A thin steel lever comes out through a slot in the moulded nylon forearm of a prosthesis. The slot's edge needs a guard, so that the lever doesn't wear it and the opening looks neat. Positions are along the slot, from the middle between the two fixings.

- The forearm has a flat seat, 40.5 × 12 mm with round ends. At the seat, the slot below runs from −11.2 to 13.4 mm and is 3.1 mm wide.
- Two 2 mm countersunk rivets sit at ±16.25 mm, and nothing may catch a sleeve.
- The lever is 1.5 mm thick and 7.5 mm wide. Its middle travels from 3 to about 9 mm at the seat, and it passes through the seat 22° off square. At the end of its travel it also leans along the slot, by 0.3 mm for each millimetre of height.
- Its 9.3 mm wide foot goes in through the slot last.
- Sweat and rain; 300 a year.

A flat guard with one slot is quickest to cut from sheet by laser, and 304 stainless takes rubbing and sweat. At 1 mm it is thick enough to sink the rivet heads flush: the 90° seats are 3.2 mm wide and leave 0.45 mm of straight hole.

The slot is 24.7 × 2.6 mm, narrower than the one in the forearm, so that the lever rubs on steel and not on nylon. Because the lever leans by 22°, it takes up 1.5 / cos 22° + 1 × tan 22° = 2.0 mm of the width, which leaves about 0.3 mm on each side. At the end of its travel the middle of the lever's edge reaches 12.9 mm at the seat and about 13.2 mm at the plate's outer face. As the lever leans both ways, its leading corner is 0.1 mm further on, at 13.3 mm. If the slot ended at 13.2 mm, inside the forearm's, its rounded corner would end at 13.15 mm there, and the lever would strike the plate about 0.15 mm short of its full throw. So the slot runs to 13.7 mm, 0.3 mm past the forearm's, which leaves about 0.35 mm; the lean still brings the lever to the steel before the nylon. The full throw must be checked at assembly.

The outline is 39.5 × 11 mm with full round ends, so it has no corner to catch cloth. But its upper rim stands over 1 mm proud of the forearm along the sides, where a sharp cut edge would catch a sleeve; so it is rounded by 0.3 mm after cutting. About 0.95 mm of metal stays between the slot and the nearer rivet seat.

CAD program (FreeCAD, mm):

```python
"""Lever plate."""

import FreeCAD as App
import Part
from FreeCAD import Vector

PLATE_L = 39.5
PLATE_W = 11
PLATE_T = 1
PLATE_ROUND = 0.3  # upper rim, so that it doesn't catch a sleeve
PLATE_RIVETS = 32.5
PLATE_SLOT_W, PLATE_SLOT = 2.6, (-11, 13.7)
RIVET_HOLE = 2.1
RIVET_SINK = 3.2
PLATE_HOLES = [(side * PLATE_RIVETS / 2, 0) for side in (-1, 1)]


def plate_outline():
    r = PLATE_W / 2
    x = PLATE_L / 2 - r
    return Part.Wire([
        Part.LineSegment(Vector(-x, -r, 0), Vector(x, -r, 0)).toShape(),
        Part.Arc(Vector(x, -r, 0), Vector(x + r, 0, 0), Vector(x, r, 0)).toShape(),
        Part.LineSegment(Vector(x, r, 0), Vector(-x, r, 0)).toShape(),
        Part.Arc(Vector(-x, r, 0), Vector(-x - r, 0, 0), Vector(-x, -r, 0)).toShape(),
    ])


plate = Part.Face(plate_outline()).extrude(Vector(0, 0, PLATE_T))
rim = [e for e in plate.Edges if e.CenterOfMass.z > PLATE_T - 0.001]
plate = plate.makeFillet(PLATE_ROUND, rim)

slot = Part.makeBox(PLATE_SLOT[1] - PLATE_SLOT[0], PLATE_SLOT_W, PLATE_T,
                    Vector(PLATE_SLOT[0], -PLATE_SLOT_W / 2, 0))
slot = slot.makeFillet(0.5, [e for e in slot.Edges if e.BoundBox.ZLength > PLATE_T / 2])
plate = plate.cut(slot)

sink_depth = (RIVET_SINK - RIVET_HOLE) / 2  # 90 degree countersink
for x, y in PLATE_HOLES:
    plate = plate.cut(Part.makeCylinder(RIVET_HOLE / 2, PLATE_T, Vector(x, y, 0)))
    plate = plate.cut(Part.makeCone(RIVET_HOLE / 2, RIVET_SINK / 2, sink_depth,
                                    Vector(x, y, PLATE_T - sink_depth)))

result = plate
Part.show(result)
```
